In our air gripper the piston rod runs well below the jaw that it moves. This part joins the two, and carries 2,494 N when the rod pushes and 2,242 N when it pulls.

Measure from the rod's axis, in the plane of the jaw's end face. The jaw's end covers heights 40.5 to 78.5 and has M10 threads at 49.5 and 67.5. The 20 mm rod ends 3 mm beyond that plane, on this part's side, with an M10 thread on its axis. All three threads start 10 mm deep and suit screws 30 long.

The part travels in a pocket 24.5 wide, whose floor is 12.5 below the axis. At its end wall the pocket's lower corners are rounded, with a radius of 10.5. With the jaw open, the pocket's end wall is only 0.5 mm from the jaw plane, and the rubber stop can give another 1 mm toward it. Around the rod, the lip of its seal stands 0.5 mm out of that wall. Nothing may rise above the jaw's top, where fingers pass, or reach more than 18 mm from the jaw. Quantity: 800 a year.

Bending decides the material. At the lower jaw screw the moment is 2,494 N x 49.5 mm = 123 N m, and the section left by that screw's counterbore sees about 360 MPa. Quenched and tempered 42CrMo4 carries this; mild steel would not. It is milled from bar and nickel plated.

The plate is 23.5 mm wide, to run free in the pocket, and 16.5 thick. Its lower end is rounded about the rod's axis and clears the pocket floor by 0.75. Three counterbores, 17 across and 10 deep, sink the M10 heads flush. All three are drilled in one set-up, which keeps their spacing true.

Below the jaw the face is stepped back 1 mm. That leaves 1.5 mm to the end wall and 1 mm to the seal's lip, so the part stays clear of the wall while the rubber stop is squeezed. A full squeeze of 1 mm would just bring it to the lip, with nothing to spare. A 20 mm pilot, 2 deep, centres the rod. Under that screw's head 3.5 mm of steel remains. To keep off the seal's lip, the step must become 1.3 mm and the pilot 1.7 deep. A full squeeze then leaves 0.3 mm at the lip. The pilot's floor stays 3 mm from the jaw plane, where the rod ends, and the 3.5 mm of steel stays too.

The model, in OpenSCAD:

```openscad
// Driver. Origin on the rod's axis, in the plane that meets the jaw; y points to the jaw, z to the screws' heads.

$fn = 96;

LEAD_IN = 0.5;
EDGE_BREAK = 0.3;
SLOT_FLOOR = 83.5;
AXIS_Z = 43;
ROD_D = 20;
JAW_TOP = 121.5;
DRIVER_W = 23.5;
DRIVER_T = 16.5;
HEAD_H = 10;
HEAD_BORE = 17;
SCREW_HOLE = 11;
UPPER_SCREW_Z = 110.5;
LOWER_SCREW_Z = 92.5;
DRIVER_PILOT = 2;
LEG_RELIEF = 1;  // keeps the driver off the pocket's end while the rubber stop is squeezed
SCREW_ZS = [UPPER_SCREW_Z, LOWER_SCREW_Z];
LEG_TOP = SLOT_FLOOR + LEG_RELIEF - AXIS_Z;

top = JAW_TOP - AXIS_Z;
eps = 0.01;

function seat(d, depth, lead = EDGE_BREAK) =
    [[d / 2 + lead, 0], [d / 2, lead], [d / 2, depth]];

// The room of a stepped hole, given as [radius, depth]; it starts above the face, so that the cut leaves no skin.
module hole(outline, above = 2) {
    start = outline[0];
    end = outline[len(outline) - 1];
    rotate_extrude()
        polygon(concat(
            [[0, start[1] - above], [start[0], start[1] - above]],
            outline,
            [[0, end[1]]]
        ));
}

module outline() {
    hull() {
        circle(d = DRIVER_W);
        for (side = [-1, 1])
            translate([side * (DRIVER_W / 2 - LEAD_IN), top - LEAD_IN])
                circle(LEAD_IN);
    }
}

module leg_relief() {
    rotate([90, 0, 90])
        linear_extrude(2 * DRIVER_W, center = true)
            translate([LEG_TOP - top, LEG_RELIEF - DRIVER_T])
                offset(r = LEG_RELIEF)
                    offset(delta = -LEG_RELIEF)
                        square([top, DRIVER_T]);
}

module screw_hole() {
    translate([0, 0, -eps])
        cylinder(d = SCREW_HOLE, h = DRIVER_T + 2 * eps);
    translate([0, 0, DRIVER_T - HEAD_H])
        cylinder(d = HEAD_BORE, h = HEAD_H + eps);
}

difference() {
    linear_extrude(DRIVER_T)
        outline();
    leg_relief();
    for (z = concat([AXIS_Z], SCREW_ZS))
        translate([0, z - AXIS_Z, 0])
            screw_hole();
    translate([0, 0, LEG_RELIEF])
        hole(seat(ROD_D, DRIVER_PILOT));
}
```
